When a nipper's jaws go blunt, this is the one screw the fitter takes out. It crosses a fork and holds the jaw set in place.

From under its head it passes a steel bush, the jaw set's 17 mm long hollow pivot and a second bush, all with 5 mm bores. The bushes' outer faces are 31.2 mm apart, evenly about the tool's centre plane, and each flange is 10 mm across. Beyond them come a 1 mm washer and a self-locking M5 nut 6.2 mm high, which is only run up to touch, since the jaws must stay free.

The jaw set pushes across the screw with up to 1,100 N, shared by both bushes. On the nut's side the moulding passes close by: keep the end within 26 mm of the centre plane. Hand tools only; 1,500 a year.

The bores fix a 5 mm screw, so the check is whether that is enough. Each bush takes 550 N. On the 4.96 mm shank's 19.3 mm² that is 28 MPa in shear. Bending weighs more: with the load spread evenly along the pivot and each bush, the lever is 7.8 mm and the moment 4,290 Nmm. On the shank's section modulus of 12 mm³ that is 360 MPa, still easy for heat-treated 42CrMo4, which yields at about 900. The screw is turned, threaded, slotted and blackened.

The plain shank runs through both bushes, so no thread works in the loaded bores. The M5 thread is 9 mm long and starts 31 mm from the head, 0.2 short of the washer, which lets the nut run right up.

Bushes, washer and nut stack to 38.4 mm. A 40 mm length puts 1.6 mm through the nut, so its locking ring grips full thread. The end then lies 24.4 mm from the centre plane, inside the limit.

The head is 8 mm across and 2.2 high, with a slot 1.2 wide and deep. A plain screwdriver holds it while a spanner turns the nut.

The part in build123d (millimetres):

```python
"""Pivot screw. z = 0 is the underside of the head. The thread is cut to class 6g, so its crests pass the 5 mm bores of the bushes and the jaw set's pivot."""

from build123d import *

LEAD_IN = 0.5
RUNNING_PLAY = 0.04
PIVOT_D = 5
HEAD_D, HEAD_HEIGHT, HEAD_R, DRIVE_WIDTH, DRIVE_DEPTH = 8, 2.2, 0.8, 1.2, 1.2
SCREW_LENGTH = 40
THREAD_LENGTH = 9


def nearest(shapes, *point):
    return shapes.sort_by_distance(point)[0]


shank_r, tip = (PIVOT_D - RUNNING_PLAY) / 2, -SCREW_LENGTH
with BuildPart() as screw:
    with BuildSketch(Plane.XZ) as section:
        Polygon((0, HEAD_HEIGHT), (HEAD_D / 2, HEAD_HEIGHT), (HEAD_D / 2, 0), (shank_r, 0),
                (shank_r, tip + THREAD_LENGTH), (PIVOT_D / 2, tip + THREAD_LENGTH), (PIVOT_D / 2, tip + LEAD_IN),
                (PIVOT_D / 2 - LEAD_IN, tip), (0, tip), align=None)
        fillet(nearest(section.vertices(), HEAD_D / 2, HEAD_HEIGHT, 0), HEAD_R)
    revolve(axis=Axis.Z)
    with BuildSketch(Plane.XY.offset(HEAD_HEIGHT)):
        Rectangle(2 * HEAD_D, DRIVE_WIDTH)
    extrude(amount=-DRIVE_DEPTH, mode=Mode.SUBTRACT)

result = screw.part
```
